When a gripper's air is released, a spring drives its piston forward, and this bumper ends the stroke softly, up to 120 times a minute. It rides on a 5.96 mm rod in a 10 mm bore, between the piston's shoulder, 8.6 mm across, and the bore's end face, which is flat only outside 8.2 mm diameter; at rest these two stand 1.5 mm apart, pressed together by 6 N and by up to 21 N if a jaw is pushed outward. Closing air enters through a 1 mm hole in the bore's wall, 0.8 mm from the end face, and must reach the piston even at rest. Production is 3,000 a year.

The stop needs a tough elastic material with an exact thickness, so it is injection moulded in TPU, 1.5 mm thick to fill the gap at rest.

A 5.7 mm hole stretches over the 5.96 mm rod. The bumper grips there without glue, and the bore keeps it captive.

The front is 9.4 mm across because the end face is flat only beyond 8.2. That leaves a landing ring 0.6 mm wide, about 14 mm² after the notches, so 21 N presses it with 1.5 MPa.

Air must not be shut off. Behind a 0.4 mm rim the outside tapers to 8 mm, which opens a passage from the air hole to the piston. Four notches, 1 mm wide and 0.4 deep, let air under the seated face so that pressure acts there too.

The model, in CadQuery:

```python
"""Bumper. Along z: the wide face, which meets the bore's end round the rod seal's mouth, at 0."""

import cadquery as cq

BUMPER_D, BUMPER_BACK_D, BUMPER_BORE, BUMPER_T = 9.4, 8, 5.7, 1.5  # stretched over the rod and captive in the bore
NOTCH_W, NOTCH_DEPTH = 1, 0.4  # let the air under the seated bumper

ring = (
    cq.Workplane("XZ")
    .polyline([
        (BUMPER_BORE / 2, 0),
        (BUMPER_D / 2, 0),
        (BUMPER_D / 2, NOTCH_DEPTH),
        (BUMPER_BACK_D / 2, BUMPER_T),
        (BUMPER_BORE / 2, BUMPER_T),
    ])
    .close()
    .revolve(360, (0, 0, 0), (0, 1, 0))
)
notches = (
    cq.Workplane("XY")
    .polarArray(BUMPER_BORE / 2, 45, 360, 4)
    .box(BUMPER_BORE, NOTCH_W, NOTCH_DEPTH, centered=(True, True, False))
)
bumper = ring.cut(notches)

result = bumper
```
